This part closes the motor end of a robot joint drive and carries the rotor's rear bearing; we need 9,000 a year. Measure from the housing's rear face, with angles from the cable plug, anticlockwise as seen from the drive's output. The housing bore is 76 mm. Inside it, the stator stack ends 5 mm deep, and its end turns, 54.6 to 73.4 mm across, reach 2.5 mm further back. The bearing, 26 mm outside, lies 2 to 7 mm deep, with a 0.5 mm wave washer behind it that pushes with 40 N. An encoder ring 40.8 mm across turns 0.1 mm inside the face. Behind the face come a 93 mm cap with a 76 mm bore, starting at 1.5 mm, and a 75.6 mm circuit board at 2.2 mm, held by M2x5 screws at radius 34.8 mm and 118°, 242° and 320°. On an 83 mm circle pass M3 screws at 90°, 180° and 270°, M4 at 53°, 127°, 233° and 307°, and 4 mm dowels at 108° and 288°. Three 2.8 mm motor leads cross at radius 30.5 mm, 10.6 mm apart, opposite the plug.

The bearing must run true to the housing bore, so I turn spigot and bearing seat from 6061-T6 bar. The spigot is 75.94 mm across and 4.7 mm long. A 1.5 mm flange, 93 mm across, is clamped between housing and cap, so the shield needs no screws of its own.

The seat is 3.5 mm deep: 3 mm for the bearing and 0.5 mm for the washer, which pushes against a 1 mm lip. A 2.8 mm deep channel clears the end turns by 0.3 mm and leaves a narrow ledge outside it. If ledge and flange both seated with no gap, a stack 0.1 mm too long would hold the flange 0.1 mm off the housing. The stack is bonded in and needs no stop, so the ledge stands 0.3 mm back from it, 4.7 mm from the flange. The floor's back stands 0.5 mm inside the housing face, which gives the encoder ring 0.4 mm.

The board rests on a thin rim and three lugs, and the space between them is milled 2.7 mm deep for its solder joints. The lugs leave 4.4 mm of metal over the winding channel. An M2x5 screw through a 1.2 mm board takes 3.8 mm of that and stops short of the windings. Three 3.4 mm holes pass the leads.

The model, in FreeCAD:

```python
"""Large end shield. z = 0 is the drive's output face, so the housing's rear face lies at z = -54; the plug is toward +x."""

import math

import FreeCAD as App
import Part
from FreeCAD import Vector

CLEAR = {2: 2.4, 2.5: 2.9, 3: 3.4, 4: 4.5, 5: 5.5, 6: 6.6}  # ISO 273
BEARINGS = {"6803": (17, 26, 5)}
SHIELD_SLIP = 0.06
DOWEL_SLIP = 0.05  # a reamed hole over a dowel that is pressed into the other piece

# the depths below are measured behind the output face
d, width, nose = 90, 48, 6
stator = (76, 54)
screw, mount, dowel = 3, 4, 4
pitch, lead_radius = 10.6, 30.5
rim = d + 3  # bearing ring and cap, the shoulders for a clamp
rim_circle = (d + stator[0]) / 2
end = nose + width  # of the housing
stator_foot = end - 5
board = end + 2.2
dowel_slip = dowel + DOWEL_SLIP  # in the pieces behind the housing
board_radius = stator[0] / 2 - 0.2
SCREW_ANGLES = (118, 242, 320)

CAP_ANGLES = (90, 180, 270)
MOUNT_ANGLES = (53, 127, 233, 307)
DOWEL_ANGLES = (108, 288)
WINDING = 2.5
SHIELD_FLANGE = 1.5
STACK_GAP = 0.3  # the ledge stands back from the stator's stack by this, so that only the flange seats


def polar(radius, *angles):
    return [(radius * math.cos(math.radians(a)), radius * math.sin(math.radians(a))) for a in angles]


def drill(points, d, low, high):
    return [Part.makeCylinder(d / 2, high - low, Vector(x, y, low)) for x, y in points]


def turned(profile):
    """Revolves a half section (radius, z) about z."""
    points = [Vector(r, 0, z) for r, z in profile]
    face = Part.Face(Part.makePolygon(points + points[:1]))
    return face.revolve(Vector(0, 0, 0), Vector(0, 0, 1), 360)


def shield_profile(size=0.3):
    """The half section, with its outside corners chamfered."""
    ball, pilot, floor, flange = BEARINGS["6803"][1] / 2, (stator[0] - SHIELD_SLIP) / 2, end - 0.5, end + SHIELD_FLANGE
    recess, ledge = board_radius - 6, stator_foot + STACK_GAP  # the step behind the ledge falls to the winding channel
    # the room for the stator's end turns, which leaves a ledge outside it
    outside, inside, bottom = (stator[0] - 1.8) / 2, (stator[1] - 1) / 2, stator_foot + WINDING + 0.3
    return [
        (recess, -board),
        (pilot - size, -board), (pilot, size - board),
        (pilot, -flange),
        (rim / 2 - size, -flange), (rim / 2, size - flange),
        (rim / 2, -end - size), (rim / 2 - size, -end),
        (pilot, -end),
        (pilot, -ledge - size), (pilot - size, -ledge),
        (outside, -ledge), (outside, -bottom), (inside, -bottom), (inside, -stator_foot),
        (ball + size, -stator_foot), (ball, -stator_foot - size),
        (ball, 1 - floor),
        (ball - 1.5 + size, 1 - floor), (ball - 1.5, 1 - floor - size),
        (ball - 1.5, size - floor), (ball - 1.5 + size, -floor),
        (recess, -floor),
    ]


def board_recess(corner=1.6):
    """The board's recess, which leaves a boss round each of the board's screws."""
    wall, boss, centre = board_radius - 1, 4.6 / 2, board_radius - 3
    side = boss + corner
    reach = math.sqrt((wall - corner) ** 2 - side ** 2)
    spread = math.atan2(side, reach)
    middle = (math.pi / 2 - spread) / 2
    crown_u, crown_v = reach + corner * math.cos(middle), side - corner * math.sin(middle)
    wall_u, wall_v = wall * math.cos(spread), wall * math.sin(spread)

    def at(u, v, turn):
        c, s = math.cos(turn), math.sin(turn)
        return Vector(u * c - v * s, u * s + v * c, -board)

    edges = []
    turns = [math.radians(a) for a in SCREW_ANGLES]
    for a, b in zip(turns, turns[1:] + [turns[0] + 2 * math.pi]):
        edges += [
            Part.Arc(at(wall_u, -wall_v, a), at(crown_u, -crown_v, a), at(reach, -boss, a)).toShape(),
            Part.LineSegment(at(reach, -boss, a), at(centre, -boss, a)).toShape(),
            Part.Arc(at(centre, -boss, a), at(centre - boss, 0, a), at(centre, boss, a)).toShape(),
            Part.LineSegment(at(centre, boss, a), at(reach, boss, a)).toShape(),
            Part.Arc(at(reach, boss, a), at(crown_u, crown_v, a), at(wall_u, wall_v, a)).toShape(),
            Part.Arc(at(wall_u, wall_v, a), at(wall, 0, (a + b) / 2), at(wall_u, -wall_v, b)).toShape(),
        ]
    return Part.Face(Part.Wire(edges)).extrude(Vector(0, 0, board + 0.5 - end))


# Where the motor's three leads pass the end shield into the board.
lead_spots = [(-math.sqrt(lead_radius ** 2 - y ** 2), y) for y in (pitch, 0, -pitch)]

part = turned(shield_profile()).cut(board_recess())

holes = drill(lead_spots, 3.4, -stator_foot - 4.5, -stator_foot)
holes += drill(polar(board_radius - 3, *SCREW_ANGLES), 2, -board, -stator_foot)
for angles, size in ((CAP_ANGLES, CLEAR[screw]), (MOUNT_ANGLES, CLEAR[mount]), (DOWEL_ANGLES, dowel_slip)):
    holes += drill(polar(rim_circle / 2, *angles), size, -end - SHIELD_FLANGE, -end)

result = part.cut(holes).removeSplitter()
Part.show(result)
```
